A small robot car's axle is made in two halves on a common steel pin, with a free-running gear between them. You have the inner half. z runs along the axle, zero at mid-gearbox, negative toward the car's middle.

Interfaces:
- Free gear: underside at z = -2.2, turning eight times as fast as the axle.
- Pin: 2 mm, knurled to 2.16 mm over its last 5 mm, ending at z = -11.
- Case bore: 6.8 mm, from z = -7.45 to -9.85, with a thrust face of 8.6 mm diameter at its upper end, where a 0.3 mm chamfer opens the bore to 7.4 mm.
- A crown gear of 7.8 mm radius turns on a line 11.25 mm away, from z = -5 upward.
- A slotted disc is pushed on between z = -12 and -17. Its socket fits a 5.4 mm shaft with 3.7 mm over two flats.

The bearing sees about 6.5 N in tight turns. Fitting the wheel pushes the whole axle against the thrust face with about 60 N. We need 80,000 a year.

The crown gear leaves only 3.45 mm beside the axle above z = -5, so the part is a slim 4.4 mm column there and widens only below it. The column ends at z = -2.35, 0.15 mm short of the free gear, and so keeps that gear in place.

Under the crown gear an 8.6 mm flange, 1.1 mm thick, takes the end load. Its ring on the case is about 15 mm², so 60 N gives 4 MPa. Below it come a 6.6 mm journal, with 0.2 mm of running clearance, and the flatted end for the disc.

The pin is pressed 8.65 mm deep into a 1.98 mm bore and stops on a 1.5 mm web, so the end load passes through solid plastic and not through the knurl's grip alone. A 1.6 mm hole cores the far end.

I mould it in acetal, which slides well in a plain bore, and draft the column and the flatted end by 0.5 degrees.

CAD program (FreeCAD, mm):

```python
"""Stub shaft."""

from math import radians, sqrt, tan
import FreeCAD as App
import Part
from FreeCAD import Vector

DRAFT = 0.5
SLOPE = tan(radians(DRAFT))
PIN_D = 2
AXLE_PIN_L = 22
KNURL_PRESS = 0.02
END_PLAY = 0.15
LEAD_IN = 0.3
SHAFT_D, SHAFT_FLATS, SHAFT_L, JOURNAL_D, JOURNAL_END, COLLAR_D = 5.4, 3.7, 36.6, 6.6, 10, 8.6  # TT gearmotor shaft
SHAFT_END_HOLE, SHAFT_WEB = 1.6, 1.5  # the axle pin stops on the web
SECOND_Z = -2.2
SEAT_BOSS_D = 4.4
STUB_FLANGE_Z, STUB_FLANGE_T = -7.3, 1.1


def two_flats(d, flats, z=0):
    r, y = d / 2, flats / 2
    x = sqrt(r**2 - y**2)
    a, b, c, e = Vector(x, -y, z), Vector(x, y, z), Vector(-x, y, z), Vector(-x, -y, z)
    return Part.Wire([
        Part.Arc(a, Vector(r, 0, z), b).toShape(),
        Part.LineSegment(b, c).toShape(),
        Part.Arc(c, Vector(-r, 0, z), e).toShape(),
        Part.LineSegment(e, a).toShape(),
    ])


def lead_in(d, z, way):
    """The chamfer at the mouth of a bore that runs from z the given way."""
    return Part.makeCone(d / 2 + LEAD_IN, d / 2 - 0.1, LEAD_IN + 0.1, Vector(0, 0, z), way)


DOWN = Vector(0, 0, -1)


def shaft_section(z):
    """The drafted shaft end at z along the axle."""
    less = 2 * (abs(z) - JOURNAL_END) * SLOPE
    return two_flats(SHAFT_D - less, SHAFT_FLATS - less, z)


def shaft_bores(side):
    """The blind seat of the axle pin, and the cored hole in the shaft's end."""
    seat = Part.makeCylinder((PIN_D - KNURL_PRESS) / 2, AXLE_PIN_L / 2, Vector(0, 0, 0), Vector(0, 0, side))
    depth = (SHAFT_L - AXLE_PIN_L) / 2 - SHAFT_WEB
    r = SHAFT_END_HOLE / 2
    hole = Part.makeCone(r, r - depth * SLOPE, depth, Vector(0, 0, side * SHAFT_L / 2), Vector(0, 0, -side))
    return [seat, hole]


base = Vector(0, 0, STUB_FLANGE_Z)
flange = Part.makeCylinder(COLLAR_D / 2, STUB_FLANGE_T, base)
boss_l = SECOND_Z - END_PLAY - STUB_FLANGE_Z
boss = Part.makeCone(SEAT_BOSS_D / 2, SEAT_BOSS_D / 2 - boss_l * SLOPE, boss_l, base)
journal = Part.makeCylinder(JOURNAL_D / 2, JOURNAL_END + STUB_FLANGE_Z, Vector(0, 0, -JOURNAL_END))
end = Part.makeLoft([shaft_section(-JOURNAL_END), shaft_section(-SHAFT_L / 2)], True, True)

shaft = flange.multiFuse([boss, journal, end]).removeSplitter()
shaft = shaft.makeChamfer(0.3, [e for e in shaft.Edges if e.CenterOfMass.z < -SHAFT_L / 2 + 0.01])
for bore in shaft_bores(-1):
    shaft = shaft.cut(bore)
shaft = shaft.cut(lead_in(PIN_D - KNURL_PRESS, SECOND_Z - END_PLAY, DOWN))

result = shaft
Part.show(result)
```
